- Holds an adjustable shoulder pad's arm beside a seat's backrest.
- Datum: the backrest's straight side edge at the bracket's mid-height, on the rear face. The backrest is 15 mm aluminium plate.
- The arm bears on a flat face 25 mm ahead of the datum. It carries an M10 clamp screw and, 20 mm nearer the backrest, a 10 mm guide pin.
- The screw must travel 75 mm, ending 115 mm out from the edge, and both ends need a firm stop.
- The screw's knob is 24 mm across and is turned from behind.
- A subject pushes the pad sideways with 660 N, 107 mm ahead of the arm's face.
- Two a year, one for each side.

The push twists the bracket about an upright line: 660 N at 119.5 mm from its mid-plane is 79 N m. That calls for thickness, so I mill it from 25 mm 6061 plate. At the slot and its recess the section modulus is about 2,900 mm³, which gives some 27 MPa. The weld is the weaker place, as the backrest is only 15 mm thick: 64 × 15 mm has a modulus of 2,400 mm³, and 660 N at 124.5 mm from the backrest's mid-plane is 82 N m, which gives some 34 MPa. Softened by welding, 6061 still yields only at about 100 MPa.

The slot is 10.2 mm wide and 95 mm between centres: 75 mm of travel plus the 20 mm from screw to pin. Screw and pin together keep the arm from turning, and the slot's ends stop them.

Behind, a recess 26 mm wide and 4 mm deep lets the knob sit in. The arm of the bracket is 46 mm high, but its foot widens to 64 mm for a longer weld to the backrest. It is the same above and below its middle, so one piece, given half a turn, serves both sides.

The part in FreeCAD (millimetres):

```python
"""Slotted bracket.

The origin is on the backrest's middle line, 258 mm inboard of the brief's datum, at the same height and on the same rear face.
+X points outward to the bracket's tip, +Y up and +Z backward.
"""

import FreeCAD as App
import Part
from FreeCAD import Vector

BACK_HALF = 258
BRACKET = (140, 46, 25)
SLOT_W = 10.2
KNOB_X = 373
SLOT_PIN = 20
SHOULDER_TRAVEL = 75
BRACKET_FOOT, BRACKET_RECESS = (6, 64), (26, 4)


def plate(points, thickness, z=0):
    """A plate through the points (x, y) or (x, y, corner radius)."""
    corners = [Vector(p[0], p[1], z) for p in points]
    face = Part.Face(Part.makePolygon(corners + corners[:1]))
    solid = face.extrude(Vector(0, 0, thickness))
    for x, y, radius in [p for p in points if len(p) > 2]:
        middle = Vector(x, y, z + thickness / 2)
        edges = [e for e in solid.Edges if e.CenterOfMass.distanceToPoint(middle) < 0.01]
        solid = solid.makeFillet(radius, edges)
    return solid


def slot(x1, x2, width, depth):
    """A round-ended slot between the end centres x1 and x2, down from z = 0."""
    r = width / 2
    wire = Part.Wire([
        Part.LineSegment(Vector(x1, -r, 0), Vector(x2, -r, 0)).toShape(),
        Part.Arc(Vector(x2, -r, 0), Vector(x2 + r, 0, 0), Vector(x2, r, 0)).toShape(),
        Part.LineSegment(Vector(x2, r, 0), Vector(x1, r, 0)).toShape(),
        Part.Arc(Vector(x1, r, 0), Vector(x1 - r, 0, 0), Vector(x1, -r, 0)).toShape(),
    ])
    return Part.Face(wire).extrude(Vector(0, 0, -depth))


def make_slotted_bracket():
    length, h, t = BRACKET
    half = [
        (BACK_HALF, BRACKET_FOOT[1] / 2),
        (BACK_HALF + BRACKET_FOOT[0], BRACKET_FOOT[1] / 2, 2),
        (BACK_HALF + BRACKET_FOOT[0], h / 2, 5),
        (BACK_HALF + length, h / 2, 3),
    ]
    bracket = plate([(p[0], -p[1], *p[2:]) for p in half] + half[::-1], t, z=-t)
    for width, depth in (BRACKET_RECESS, (SLOT_W, t)):
        bracket = bracket.cut(slot(KNOB_X - SLOT_PIN - SHOULDER_TRAVEL, KNOB_X, width, depth))
    return bracket


result = make_slotted_bracket()
Part.show(result)
```
